- Links a drone's centre section to its tail and carries one lift rotor on the way. 200 needed a year.
- All positions are from the front end.
- Front: a coupler sleeve, bore 22.2, covers the first 38.5 mm. Two M2.5 pin screws enter from below at 14.5 and 30.5.
- Rotor: a clamp of 22 bore, 46 long, centred at 139. Its 3 mm dowel enters from above at 122, and the motor's leads rise through a 9 mm way at 156.
- Tail: a socket of 22.3 bore runs from 437 to its floor at 516, with a 3 mm dowel from below at 454.
- Inside run three 3 mm motor leads as far as the clamp, and a thin servo lead to the far end.
- Loads: 50 N upwards at the rotor; 35 N either way from the tail, at 476.
- Outdoors, in rain and dust.

The sockets fix a 22 mm outside diameter and a length of 516, so the choice left is material and wall. I take 7075-T6 tube with a 0.8 mm wall, sawn, drilled in a jig and anodised.

The greatest bending is where the tube leaves the coupler sleeve: 50 N × 100.5 mm + 35 N × 437.5 mm = 20.3 N m. Over a section modulus of 273 mm³ that is 75 MPa.

The 9 mm lead hole cuts the tube's top face. There the tail gives 35 N × 320 mm = 11.2 N m, about 63 MPa on the reduced section before the hole's own concentration. 7075 has ample reserve for both.

The 20.4 mm bore passes all the leads. Dowel holes are 3.1 and pin-screw holes 2.6, each through one wall only, so the opposite wall stays whole.

CAD program (CadQuery, mm):

```python
"""Rear boom."""

import cadquery as cq

SEAM = 0.3
REAR_BOOM_D = 22
BOOM_WALL = 0.8
REAR_BOOM = (346, 862)
BOOM_PINS = ((20, -14.6), (190, -13.6), (800, -12.7))
BOOM_PIN_HOLE = 3.1
COUPLER_Y = 284.2
SOCKET_L = 56
SLEEVE_PINS = ((20, -1), (36, -1))
REAR_ROTOR_Y = 485
LEAD_HOLE = 9
LEAD_HOLE_Y = 17
SADDLE_PIN_Y = -17


def make_tube(d, wall, length):
    return cq.Workplane("XY").circle(d / 2).circle(d / 2 - wall).extrude(length)


def cross_hole(z, side, d):
    """Through one wall of a piece that lies along a boom: its -y is up."""
    return cq.Workplane("XZ").center(0, z).circle(d / 2).extrude(side * 20)


def clocking_hole(k, ends):
    return BOOM_PINS[k][0] - ends[0], -1, BOOM_PIN_HOLE


def rear_boom_holes():
    start = COUPLER_Y + SOCKET_L + SEAM - REAR_BOOM[0]
    rotor = REAR_ROTOR_Y - REAR_BOOM[0]
    return [
        *((start + z, side, 2.6) for z, side in SLEEVE_PINS),
        (rotor + SADDLE_PIN_Y, 1, BOOM_PIN_HOLE),
        (rotor + LEAD_HOLE_Y, 1, LEAD_HOLE),
        clocking_hole(2, REAR_BOOM),
    ]


ends = REAR_BOOM
holes = rear_boom_holes()

boom = make_tube(REAR_BOOM_D, BOOM_WALL, ends[1] - ends[0])
for hole in holes:
    boom = boom.cut(cross_hole(*hole))

result = boom
```
